A handheld remote has a notch in the top edge of its front shell, and this piece fills it. Heights are in mm from the seam between front and back shell; y is measured from the remote's bottom edge.
- The notch is 60.5 wide at the seam and 59 at the face, 13.5 higher. Its ends lean 3°. It begins at y 87.4 at the face and 86.6 at the seam, and is open at the top edge, y 94. On both sides of it the shell's face is rounded by 3 mm into the top edge.
- The back shell has screw towers at x ±20, y 90.6, with 2.0 clearance holes. The screws are 1.7 x 8, and their heads sit 1.5 behind the seam.
- The piece goes in from the top edge after the two shells have been joined.
- It is in view and gets handled, so it should sit evenly in its notch.

One per remote, 200,000 a year.

The bar is ABS, moulded as a hollow block that is open toward the seam. A solid piece of 6 x 14 mm section would cool slowly and sink at the face; here the side walls are 1.2 mm and the front is 1.7 mm thick.

Its ends lean like those of the notch, with some 0.35 mm of gap at each, so the joint looks even over the whole height. The ends lean only with the height, so the bar can still slide in from the top edge.

The screws enter it by 6.5 mm. Two 4.4 mm bosses take them, with 1.35 mm pilot holes 12 mm deep and a small lead-in. The bosses stand midway between the long walls and merge with both, which stiffens the bar. For the screws alone, holes 8 mm deep would do, but beyond them the bosses would be solid: with the front they would make two lumps some 6 mm wide and 5.7 mm deep, which would sink at the face. So the holes go to the floor of the hollow, and only the 1.7 mm front lies over them. The face stands 0.2 mm proud of the shell, has softened edges and carries a shallow V groove along its length. The top edge is rounded by 3 mm, like the shell on both sides of it: with the 0.7 mm bevel of the other edges it would stand out by up to 0.9 mm. A 1 mm bevel in the hollow's corner behind it keeps 1.1 mm of wall, and the groove lies at y 89.5, clear of the rounding.

The model, in build123d:

```python
"""Top bar. z points out of the remote's face, and the seam is at z = -11; y is measured from the remote's bottom edge."""

import math
from functools import cache
from build123d import *

DRAFT = 1.0
SHUT_OFF = 3  # draft of the openings in a rim, where cavity and core shut on each other
PILOT = {1.4: 1.1, 1.7: 1.35, 2.2: 1.75}  # pilot holes of tapping screws, by the screw's diameter
SIDES = (1, -1)
R_SEAM = -11
R_RAISED = 2.5
R_TOP = 94
BAR_HALF, BAR_Y = 29.4, 87.5
BAR_SCREW = (20, 90.6)


def rect(x0, x1, y0, y1, r=0.0):
    return [(x0, y0, r), (x1, y0, r), (x1, y1, r), (x0, y1, r)]


def pairs(*places):
    """Each place, and its twin on the left."""
    return [(side * x, *rest) for x, *rest in places for side in SIDES]


def lean(height, draft=DRAFT):
    return abs(height) * math.tan(math.radians(draft))


def outline(corners, z=0.0, inset=0.0):
    """A closed wire at height z through corners (x, y, radius), moved inward by inset."""
    if sum(a[0] * b[1] - b[0] * a[1] for a, b in zip(corners, corners[1:] + corners[:1])) < 0:
        corners = corners[::-1]
    points, turns = [Vector(c[0], c[1], z) for c in corners], []
    for k, (corner, point) in enumerate(zip(corners, points)):
        a, b = (point - points[k - 1]).normalized(), (points[(k + 1) % len(points)] - point).normalized()
        angle = math.atan2(a.cross(b).Z, a.dot(b))
        point = point + Vector(0, 0, 1).cross(a + b) * (inset / (1 + a.dot(b)))
        radius = max(corner[2] - inset * math.copysign(1, angle), 0.15) if corner[2:] and corner[2] else 0
        run = radius * math.tan(abs(angle) / 2)
        bulge = (b - a).normalized() * (radius / math.cos(angle / 2) - radius) if radius else Vector()
        turns.append((point - a * run, point + bulge, point + b * run, radius))
    edges = []
    for (start, middle, end, radius), following in zip(turns, turns[1:] + turns[:1]):
        edges += [Edge.make_three_point_arc(start, middle, end)] if radius else []
        edges.append(Edge.make_line(end, following[0]))
    return Wire(edges)


def Tapered(corners, *levels, mode=Mode.ADD):
    """An outline lofted through levels (z, inset)."""
    return BasePartObject(Solid.make_loft([outline(corners, z, inset) for z, inset in levels], ruled=True), mode=mode)


def Prism(corners, z0, z1, inset=0.0, draft=DRAFT, mode=Mode.ADD):
    """An outline at z0, extruded to z1 with draft."""
    return Tapered(corners, (z0, inset), (z1, inset + lean(z1 - z0, draft)), mode=mode)


def Turned(section, mode=Mode.ADD):
    """A section (r, z, radius) revolved about z."""
    return BasePartObject(Solid.revolve(Face(outline(section)).rotate(Axis.X, 90), 360, Axis.Z), mode=mode)


def Pin(d, z0, z1, draft=DRAFT, tip=0.0, mouth=0.0, mode=Mode.ADD):
    """A round boss or core of diameter d at z0, drafted toward z1; tip chamfers that end, mouth leads into the other."""
    r0, r1, way = d / 2, d / 2 - lean(z1 - z0, draft), math.copysign(1, z1 - z0)
    start = [(r0 + mouth, z0), (r0, z0 + way * mouth)] if mouth else [(r0, z0)]
    end = [(r1, z1 - way * tip), (r1 - tip, z1)] if tip else [(r1, z1)]
    return Turned([(0, z0), *start, *end, (0, z1)], mode=mode)


def Across(corners, along, a, b, mode=Mode.ADD):
    """A side view extruded from a to b: (x, z) along "y", or (y, z) along "x"."""
    plane, way = (Plane.YZ.offset(a), (b - a, 0, 0)) if along == "x" else (Plane.XZ.offset(-a), (0, b - a, 0))
    return BasePartObject(Solid.extrude(Face(outline(corners)).moved(plane.location), way), mode=mode)


CUT, KEEP = Mode.SUBTRACT, Mode.INTERSECT


@cache
def make_top_bar():
    plan = rect(-BAR_HALF, BAR_HALF, BAR_Y, R_TOP - 0.3, 0.5)
    foot = [(x + math.copysign(lean(R_RAISED - R_SEAM, SHUT_OFF) - 0.2, x), y, r) for x, y, r in plan]  # its ends lean like the notch in the front shell
    with BuildPart() as part:
        add(Solid.make_loft([outline(foot, R_SEAM), outline(plan, R_RAISED - 0.6, 0.2), outline(plan, R_RAISED + 0.2, 0.9)], ruled=True))
        Across([(BAR_Y - 1, R_SEAM - 1), (R_TOP - 0.26, R_SEAM - 1), (R_TOP - 0.49, R_RAISED + 0.22, 3), (BAR_Y - 1, R_RAISED + 0.22)], "x", -BAR_HALF - 1, BAR_HALF + 1, mode=KEEP)  # rounds the top edge like the shell's
        Across([(BAR_Y + 1.4, R_RAISED + 0.3), (BAR_Y + 2, R_RAISED - 0.3), (BAR_Y + 2.6, R_RAISED + 0.3)], "x", -BAR_HALF, BAR_HALF, mode=CUT)
        Prism(plan, R_SEAM, R_RAISED - 1.5, 1.2, draft=0.6, mode=CUT)
        Across([(R_TOP - 2.7, R_RAISED - 1.4), (R_TOP - 1.5, R_RAISED - 1.4), (R_TOP - 1.5, R_RAISED - 2.6)], "x", 1 - BAR_HALF, BAR_HALF - 1)  # bevels the hollow's corner behind the rounded edge
        with Locations(*pairs(BAR_SCREW)):
            Pin(4.4, R_RAISED - 1, R_SEAM, draft=0.6)
            Pin(PILOT[1.7], R_SEAM, R_RAISED - 1.5, draft=0.6, mouth=0.3, mode=CUT)  # to the hollow's floor, so that the face doesn't sink over a solid boss
    return part.part


result = make_top_bar()
```
